Top cover of a wing servo: it carries the gear axles and the mounting tabs. Millimetres from the centre of the lower seam; x towards the motor, z up.

- Case below: 23 x 12; spigot 0.6 high, radius 5.28 round x −5.75 and 5.15; M1.4 screws at ±10.4, ±4.9, entering 4.2.
- Output (−5.75, 0): bearing 8 x 2 from z 5.95; 5 mm shaft leaves upwards.
- Third gear (0.9, 0): bush 2.63 across, 1.7 deep from z 5.95.
- Pin (5.33, 3.10): 2.02 across, 2.3 deep from z 3.38.
- Wheel radii: output axis 5.21 to z 1.6, 5.15 from 3.2 to 5.8; third gear's axis 4.60 to z 3.0, then 2.15; pin's axis 2.30, up to z −0.07.
- Output wheel: open 84° either side of −x, core radius 3.6, end lands to 4.7. Stop it at ±70° against 0.88 N m.
- Frame: seat at z 0.9, M2 screws on 28.2 x 7.4, recess 33 long.
- Lightweight; 10,000 yearly.

Three parallel axles start in this part, so their seats must be cut in one clamping. I mill it from 6061-T6 and anodise it.

The gear room has a radius of 5.3 mm. That clears the largest wheel by 0.09 mm and leaves 0.7 mm side walls. The bearing presses into a 7.99 mm seat that runs up into a 9.2 mm boss, under a lip with a 5.4 mm hole for the shaft.

The stop is a wedge 14° either side of −x, which is 84° less 70°. It begins at radius 4.15 mm. At stall it takes 0.88 N m / 4.42 mm = 199 N over 0.55 x 2.4 mm, or 151 MPa, against a yield of about 275 MPa. A 1.5 mm cutter relief at each root keeps its flanks flat out to the wheel's lands.

The tabs are 1.3 mm thick and 32 mm long, with 2.5 mm holes. A 5.5 mm pocket over the motor saves mass and leaves a 0.9 mm roof.

The model, in CadQuery:

```python
"""Gear cover. Origin: the middle of the seam face."""

from math import acos, cos, degrees, radians, sin
import cadquery as cq

CASE_L, CASE_W, CASE_R = 23, 12, 0.8
BOTTOM_H, MIDDLE_H, COVER_H = 5.2, 13.5, 7.7
MIDDLE_Z = BOTTOM_H
COVER_Z = MIDDLE_Z + MIDDLE_H
LEAD_IN = 0.15  # chamfer on seats and spigots
EDGE_BREAK = 0.1
FLOAT = 0.03  # end float at a thrust face
OUTPUT_X, MOTOR_X = -5.75, 5.15
MAIN_CENTRES, PIN_CENTRES, MOTOR_CENTRES = 6.65, 5.4, 3.1  # output to third gear, third gear to pin, pin to motor
THIRD_X = OUTPUT_X + MAIN_CENTRES
PIN_BEARING = acos((PIN_CENTRES ** 2 + (MOTOR_X - THIRD_X) ** 2 - MOTOR_CENTRES ** 2) / (2 * PIN_CENTRES * (MOTOR_X - THIRD_X)))
PIN_X, PIN_Y = THIRD_X + PIN_CENTRES * cos(PIN_BEARING), PIN_CENTRES * sin(PIN_BEARING)
SCREW_D = 1.4
SCREW_PITCH = 0.3
SCREW_INSET = 1.1
SCREW_X, SCREW_Y = CASE_L / 2 - SCREW_INSET, CASE_W / 2 - SCREW_INSET
SCREW_PLACES = [(sx * SCREW_X, sy * SCREW_Y) for sx, sy in ((-1, -1), (1, -1), (1, 1), (-1, 1))]
SCREW_TAPPED = 4.8
SCREW_DRILLED = 5.6
FIRST_FACE = 0.5
SECOND_FACE = 0.7
THIRD_FACE = 1.25
WHEEL_GAP = 0.2  # between one wheel and the next above it; the end floats take 0.13 of it at most
DECK_Z = 18.6
WELL_R = 2.5
UPPER_BUSH_SEAT_D, UPPER_BUSH_L = 2.6, 1.7
FLANGE_H = 0.2
FIRST_Z = DECK_Z + FLANGE_H + FLOAT
SECOND_Z = FIRST_Z + FIRST_FACE + WHEEL_GAP
THIRD_Z = SECOND_Z + SECOND_FACE + WHEEL_GAP
OUTPUT_Z = THIRD_Z + THIRD_FACE + WHEEL_GAP
CEILING_Z = 24.65
PIN_SEAT_D = 2
PIN_SEAT_DEPTH = 3.1
PIN_COLLAR_H = 0.2
STEP_Z = OUTPUT_Z + PIN_COLLAR_H  # in the cover: the pin's seat and the stop begin here
UPPER_BEARING_D, UPPER_BEARING_W = 8, 2  # MR85, the largest that the boss takes
UPPER_BEARING_Z = CEILING_Z
UPPER_SEAT_D = UPPER_BEARING_D - 0.01
NOTCH_HALF_ANGLE = 84
STOP_TRAVEL = 70
TOP_CHAMFER, END_BEVEL = 0.25, 0.7
BOSS_D, BOSS_H, SHAFT_HOLE = 9.2, 0.7, 5.4
RIB_W, RIB_H, RIB_END_X, RIB_BLEND_R, RIB_CORNER_R = 4.6, 0.55, 8.3, 5, 0.7
TAB_SPAN, TAB_T, TAB_RISE = 32, 1.3, 0.9
TAB_HOLE_D, TAB_HOLE_X, TAB_HOLE_Y, TAB_SLOT_W = 2.5, 14.1, 3.7, 2
TAB_HOLES = [(sx * TAB_HOLE_X, sy * TAB_HOLE_Y) for sx, sy in ((-1, -1), (1, -1), (1, 1), (-1, 1))]
GEAR_ROOM_R = 5.3
STOP_R, STOP_END_R, STOP_CUTTER_D = 4.15, 4.7, 1.5  # the stop's flanks are flat between these radii
STOP_HALF_ANGLE = NOTCH_HALF_ANGLE - STOP_TRAVEL
UPPER_ROOM_X = -1.5  # centre of the room's round end above the step
RELIEF_D, RELIEF_H = 6.6, 0.1  # clears the inner ring
WELL_RELIEF_H = 0.3  # clears the input wheel
ROOF_T, ROOF_POCKET_D, ROOF_POCKET_X, ROOF_POCKET_Y = 0.9, 5.5, 6.9, -1.7  # lightening pocket over the motor


def level(z):
    return cq.Workplane("XY", origin=(0, 0, z))


def rim(part, z, radius):
    """The round edges of that radius at height z."""
    return [e for e in part.edges("%CIRCLE").vals() if abs(e.radius() - radius) < 1e-4 and abs(e.Center().z - z) < 1e-4]


def case_block(z, height, length=CASE_L):
    return level(z).rect(length, CASE_W).extrude(height).edges("|Z").fillet(CASE_R)


def gear_room(height, end_x=MOTOR_X):
    return (
        level(0)
        .moveTo((OUTPUT_X + end_x) / 2, 0)
        .slot2D(end_x - OUTPUT_X + 2 * GEAR_ROOM_R, 2 * GEAR_ROOM_R)
        .extrude(height)
    )


def beside_stop(along, side, off=STOP_CUTTER_D / 2):
    """The point that far out along one flank of the stop, and that far off it."""
    a = radians(STOP_HALF_ANGLE)
    return OUTPUT_X - along * cos(a) + off * sin(a), side * (along * sin(a) + off * cos(a))


def upper_room(height):
    """The gear room beside the output wheel: the stop stands in from the end wall, with a relief at each of its roots."""
    a = radians(STOP_HALF_ANGLE + degrees(STOP_CUTTER_D / 2 / STOP_END_R))
    x, y = OUTPUT_X - CASE_W * cos(a), CASE_W * sin(a)
    wedge = level(0).polyline([(x, y), (OUTPUT_X, 0), (x, -y)]).close().extrude(height)
    room = gear_room(height, end_x=UPPER_ROOM_X).cut(wedge)
    room = room.union(level(0).moveTo(OUTPUT_X, 0).circle(STOP_R).extrude(height))
    for side in (-1, 1):
        relief = (
            level(0)
            .pushPoints([beside_stop(STOP_R, side)])
            .slot2D(2 * (STOP_END_R - STOP_R) + STOP_CUTTER_D, STOP_CUTTER_D, -side * STOP_HALF_ANGLE)
            .extrude(height)
        )
        room = room.union(relief)
    return room


step, ceiling, seat = STEP_Z - COVER_Z, CEILING_Z - COVER_Z, UPPER_BEARING_Z - COVER_Z

tabs = (
    case_block(TAB_RISE, TAB_T, TAB_SPAN)
    .pushPoints(TAB_HOLES)
    .circle(TAB_HOLE_D / 2)
    .cutBlind(TAB_T)
    .pushPoints([(-TAB_SPAN / 2, 0), (TAB_SPAN / 2, 0)])
    .slot2D(TAB_SPAN - 2 * TAB_HOLE_X + TAB_SLOT_W, TAB_SLOT_W)
    .cutBlind(TAB_T)
    .faces(">Z")
    .edges()
    .chamfer(EDGE_BREAK)
)

rib = (
    level(COVER_H)
    .moveTo(OUTPUT_X, 0)
    .circle(BOSS_D / 2)
    .extrude(RIB_H)
    .union(level(COVER_H).moveTo((OUTPUT_X + RIB_END_X) / 2, 0).rect(RIB_END_X - OUTPUT_X, RIB_W).extrude(RIB_H))
    .edges("|Z")
    .edges("<X")
    .fillet(RIB_BLEND_R)
    .edges("|Z")
    .edges(">X")
    .fillet(RIB_CORNER_R)
    .faces(">Z")
    .edges()
    .chamfer(EDGE_BREAK)
)
boss_r = BOSS_D / 2 - EDGE_BREAK
boss_top = cq.Solid.makeCone(boss_r, boss_r - (BOSS_H - RIB_H), BOSS_H - RIB_H, pnt=cq.Vector(OUTPUT_X, 0, COVER_H + RIB_H))
rib = rib.union(cq.Workplane(obj=boss_top))

end_bevel = (
    cq.Workplane("XZ")
    .polyline([(CASE_L / 2 - END_BEVEL, COVER_H), (CASE_L / 2, COVER_H - END_BEVEL), (CASE_L / 2, COVER_H)])
    .close()
    .extrude(CASE_W / 2, both=True)
)
cover = (
    case_block(0, COVER_H)
    .faces(">Z")
    .edges()
    .chamfer(TOP_CHAMFER)
    .cut(end_bevel)
    .union(tabs)
    .union(rib)
    .cut(gear_room(step))
)
cover = cover.newObject(cover.faces("<Z").val().innerWires()[0].Edges()).chamfer(LEAD_IN)
cover = cover.cut(upper_room(ceiling))

for x, y, diameter, depth in (
    (OUTPUT_X, 0, UPPER_SEAT_D, seat + UPPER_BEARING_W),
    (OUTPUT_X, 0, RELIEF_D, seat + UPPER_BEARING_W + RELIEF_H),
    (OUTPUT_X, 0, SHAFT_HOLE, COVER_H + BOSS_H),
    (THIRD_X, 0, UPPER_BUSH_SEAT_D, ceiling + UPPER_BUSH_L),
    (PIN_X, PIN_Y, 2 * WELL_R, WELL_RELIEF_H),
    (PIN_X, PIN_Y, PIN_SEAT_D, step + PIN_SEAT_DEPTH),
    (ROOF_POCKET_X, ROOF_POCKET_Y, ROOF_POCKET_D, COVER_H - ROOF_T),
):
    cover = cover.cut(level(0).moveTo(x, y).circle(diameter / 2).extrude(depth))

seat_rims = rim(cover, ceiling, UPPER_SEAT_D / 2) + rim(cover, ceiling, UPPER_BUSH_SEAT_D / 2) + rim(cover, step, PIN_SEAT_D / 2)
cover = cover.newObject(seat_rims).chamfer(EDGE_BREAK)

cover = cover.cut(level(0).pushPoints(SCREW_PLACES).circle(SCREW_D / 2).extrude(SCREW_TAPPED))
cover = cover.cut(level(0).pushPoints(SCREW_PLACES).circle((SCREW_D - SCREW_PITCH) / 2).extrude(SCREW_DRILLED))

result = cover
```
